In a 12 mm air cylinder this part turns up to 7 bar into a 4.2 mm stroke and passes it through a 5 × 1 mm O-ring, 0.7 to 2.1 mm in front of the cylinder's floor, and a bush of 5 mm bore, 2.1 to 4.6 mm in front of it, to a cross head with an M3 thread, 4.2 mm thick, whose rear face lies 8.9 mm in front of that floor when the piston is 0.1 mm from its front stop. It carries a 9 × 1.5 mm O-ring, an acetal guide ring 1.2 mm wide and a front bumper 0.5 mm thick, and the rear bumper's face is 9 mm behind the floor. Thrust reaches 79 N and may act 8.5 mm off centre, with 53 N sideways 1.3 mm ahead of that rear face, and the part must come out at the rear with the cross head left in place; 1,000 a year.

Head and rod are one piece, so they run true and have no joint to leak. It is turned from 420 stainless, bought quenched and tempered, and the rod is ground to 4.97 mm.

The stops leave 4.3 mm for the head. One groove, 3.1 mm wide, takes both O-ring and guide ring. The rim is 11.7 mm, so no metal touches the bore.

The rod ends in a shoulder and an M3 thread, with a 2.2 mm undercut between them. A hexagon socket in the rear face lets a 2.5 mm key screw it in or out from behind. The off-centre load bends that joint with 79 × 8.5 + 53 × 1.3 = 740 N·mm. Tightened to 0.6 N·m, the thread pulls with about 1,000 N, and the shoulder stays shut up to roughly 850 N·mm. This is the part's tightest margin. A 0.4 mm ramp leads the rod into its seal.

CAD program (build123d, mm):

```python
"""Piston. Piston and rod in one; z runs from the piston's middle to the rod's end. A key from the rear screws it into the cross head, the YOKE below."""

import math
from build123d import *

M3 = (3, 0.5)
DRILL_POINT = 140
LEAD_IN = 0.3
EDGE_BREAK = 0.2
OVERRUN = 0.1  # the piston is drawn this far from its front stop
RUN = 0.03  # the rod's play in its bush
SHAFT_X = 3
BORE_FLOOR = 13.2
ROD_D = 5
YOKE_T = 4.2
YOKE_CRANK = 0.8
PISTON_T, PISTON_RIM_D = 4.3, 11.7
PISTON_GROOVE_D = 9.35
PISTON_GROOVE_W = 3.1
BUMPER_T = 0.5
PISTON_X = BORE_FLOOR + OVERRUN + BUMPER_T + PISTON_T / 2  # its middle
ROD_SHOULDER = PISTON_X - SHAFT_X + YOKE_CRANK - YOKE_T / 2  # this and the rod's end: from the piston's middle
ROD_END = ROD_SHOULDER + YOKE_T
UNDERCUT_D, UNDERCUT_W = 2.2, 1.1  # behind the rod's M3 thread
SOCKET_AF, SOCKET_DEPTH, SOCKET_DRILL, SOCKET_DRILL_DEPTH = 2.55, 2.5, 2.6, 3.3  # for a 2.5 hexagon key
ROD_RAMP = 0.4  # leads the rod into its O-ring
UP = (Align.CENTER, Align.CENTER, Align.MIN)


def point_length(d):
    return d / 2 / math.tan(math.radians(DRILL_POINT / 2))


def drilling(*steps, mouth=0):
    """A blind hole down -Z, from (diameter, depth) steps that each end in the drill's point; mouth: its 90 degree chamfer."""
    with BuildPart() as hole:
        for d, depth in steps:
            with Locations((0, 0, -depth)):
                Cylinder(d / 2, depth, align=UP)
                Cone(d / 2, 0, point_length(d), align=UP, rotation=(180, 0, 0))
        if mouth:
            Cone(mouth / 2, 0, mouth / 2, align=UP, rotation=(180, 0, 0))
    return hole.part


def facing(origin, outward):
    """The place of a hole's mouth in a face that looks along outward."""
    return Plane(origin, z_dir=outward).location


rim, rod, thread, neck = PISTON_RIM_D / 2, (ROD_D - RUN) / 2, M3[0] / 2, UNDERCUT_D / 2
face, groove = PISTON_T / 2, PISTON_GROOVE_W / 2
with BuildPart() as piston:
    with BuildSketch(Plane.XZ):
        Polygon((0, -face), (rim - EDGE_BREAK, -face), (rim, EDGE_BREAK - face),
                (rim, -groove), (PISTON_GROOVE_D / 2, -groove), (PISTON_GROOVE_D / 2, groove), (rim, groove),
                (rim, face - EDGE_BREAK), (rim - EDGE_BREAK, face), (rod, face),
                (rod, ROD_SHOULDER - ROD_RAMP), (rod - EDGE_BREAK, ROD_SHOULDER), (neck, ROD_SHOULDER), (neck, ROD_SHOULDER + UNDERCUT_W),
                (thread, ROD_SHOULDER + UNDERCUT_W), (thread, ROD_END - LEAD_IN), (thread - LEAD_IN, ROD_END), (0, ROD_END), align=None)
    revolve(axis=Axis.Z)
    with Locations(facing((0, 0, -face), (0, 0, -1))):
        add(drilling((SOCKET_DRILL, SOCKET_DRILL_DEPTH), mouth=SOCKET_DRILL + 2 * LEAD_IN), mode=Mode.SUBTRACT)
    with BuildSketch(Plane.XY.offset(-face)):
        RegularPolygon(SOCKET_AF / 2, 6, major_radius=False)
    extrude(amount=SOCKET_DEPTH, mode=Mode.SUBTRACT)

result = piston.part
```
